- Lies between a hard plate and the soft pouch battery of a racing quadcopter: it grips the pack and keeps it off the screw heads.
- Datum: x across, y to the tail, in mm. The plate runs from y = -33.5 to 62 and is 34 to 40 wide between -26 and 55.
- Slots in the plate, which must stay open: x = ±7, y = -15 to 24.5, 7.5 wide; x = 0, y = 31 to 54.5, 7.6 wide; x = ±8.7, y = 33 to 51.5, 3.6 wide. A cross slot ends at y = -25.2.
- Screw heads, 5.7 across and 1.65 high, at (±12, -29.5) and (±11, 57.75).
- The pack, 35 wide, covers y = 5 and everything behind it. It presses with up to 14 N.
- Needed: 1,000 a year, without a mould.

Foam grips a pouch and doesn't dent it, and a flat piece can be die cut from sheet.

The screw heads set the thickness. They stand 1.65 mm high, so 3 mm foam carries the pack 1.35 mm above them before it gives. About 1,100 mm² lies under the pack, which makes 14 N / 1,100 mm² = 13 kPa; a firm foam takes that without letting the pack down on the heads.

The outline stays inside the plate's edge and goes round the heads, 0.35 mm away at the closest. In front it stops at y = -26, just behind the heads, and at -21.5 in the middle, behind the cross slot. At the tail a tongue runs between the heads to y = 60, with a small notch in its end.

The five slots repeat those of the plate and are cut by the same die.

The model, in build123d:

```python
"""Battery pad."""

from build123d import *

PAD_T = 3
PAD = [(10, -21.5, 1), (12, -26, 1), (17, -26, 1), (19.3, -23, 1), (19.3, -15.5, 1.5), (16.3, -12, 2), (16.3, 15, 2), (18, 18, 2), (18, 23.5, 1.5), (16, 26, 2),
       (16, 54.5, 1), (7.8, 54.5, 1), (7.8, 60, 1.5), (2.5, 60, 1), (1, 57.8, 0.8)]
TOP_SLOTS = [(-7, -15, 24.5, 7.5), (7, -15, 24.5, 7.5), (0, 31, 54.5, 7.6), (-8.7, 33, 51.5, 3.6), (8.7, 33, 51.5, 3.6)]  # x, from y, to y, width
SLOT_CORNER = 0.4  # corner radius as a share of the width


def both_sides(half):
    return half + [(-x, y, r) for x, y, r in reversed(half)]


def outline(corners):
    """A face through corners (x, y, radius)."""
    if sum(a[0] * b[1] - a[1] * b[0] for a, b in zip(corners, corners[1:] + corners[:1])) < 0:
        corners = corners[::-1]
    with BuildSketch() as face:
        Polygon(*[c[:2] for c in corners], align=None)
        for x, y, r in corners:
            if r:
                fillet(face.vertices().sort_by_distance((x, y, 0))[0], r)
    return face.sketch


def top_slots():
    with BuildSketch() as slots:
        for x, start, end, w in TOP_SLOTS:
            with Locations((x, (start + end) / 2)):
                RectangleRounded(w, end - start, SLOT_CORNER * w)
    return slots.sketch


with BuildPart() as pad:
    with BuildSketch():
        add(outline(both_sides(PAD)))
        add(top_slots(), mode=Mode.SUBTRACT)
    extrude(amount=PAD_T)

result = pad.part
```
